A slit clamping ring grips a beaker's rim when its outer cone is squeezed. Your part does the squeezing: it rides up inside a hand-turned threaded ring, 2 mm a turn. Measure z from the rim's top, in the clamped state.

The clamping ring's cone leans 20° to the axis. It would be 63.2 across at z −1.5 and narrows downward; the ring ends at z −8. The threaded ring has a ledge at z −16.5, from 58 to 68 across, and pushes from there. Around the upper part, down to z −11, stands a fixed sleeve with a 64.4 bore, which narrows above z −4.2.

The beaker, 56.5 at its rim, comes and goes through the middle. Design for a load of 0.5 kg. One turn back must free it. Wet with dilute acid or alkali at times; 2,500 wanted yearly.

The ring only has to carry a cone from the ledge up to the clamping ring, so it is a plain turned shape, moulded in polypropylene, which slides on the clamping ring and bears the splashes.

It is 11.5 mm high and stands on the ledge with a foot 2.5 mm wide. The outside is 63.4 at the foot and 63 at the top, which leaves 0.7 a side in the fixed sleeve. The 20° cone runs from 60.7 at the top to 57.0 at z −10, two millimetres past the clamping ring's end, so there is always cone left to close on. One turn back lowers it by 2 mm and frees 2 × tan 20° = 0.7 mm a side.

Below z −10 the bore widens again to 58.4. The narrowest place is then where the mould's halves meet, and neither needs a slide. At 57.0 it still lets the 56.5 rim pass.

The part in build123d (millimetres):

```python
"""Spacing ring. It stands on the threaded ring's lip, and its cone closes the clamping ring."""

import math
from build123d import *

DRAFT = 1
WALL = 3
RING_H = 19.5
LOOSE_RING_D = 63.2
COLLET_ANGLE = 20
COLLET_Z = -1.5
SPACER_Z = (-5, -10)


def lean(height, angle=DRAFT):
    """How far a drafted wall moves in over its height."""
    return abs(height) * math.tan(math.radians(angle))


def turned(profile, mode=Mode.ADD):
    """Feature: a profile of (radius, z) revolved about z, at the current locations."""
    with BuildPart() as feature:
        with BuildSketch(Plane.XZ):
            Polygon(*profile, align=None)
        revolve(axis=Axis.Z)
    add(feature.part, mode=mode)


def collet_r(z):
    """The cone between clamping ring and spacing ring, at a depth under the beaker's rim."""
    return LOOSE_RING_D / 2 - lean(z - COLLET_Z, COLLET_ANGLE)


(top, throat), low, r = SPACER_Z, WALL - RING_H, LOOSE_RING_D / 2 + 0.1
with BuildPart() as spacer:
    turned([(r, low), (r - lean(top - low), top), (collet_r(top), top), (collet_r(throat), throat), (collet_r(throat) + 0.7, low)])

result = spacer.part
```
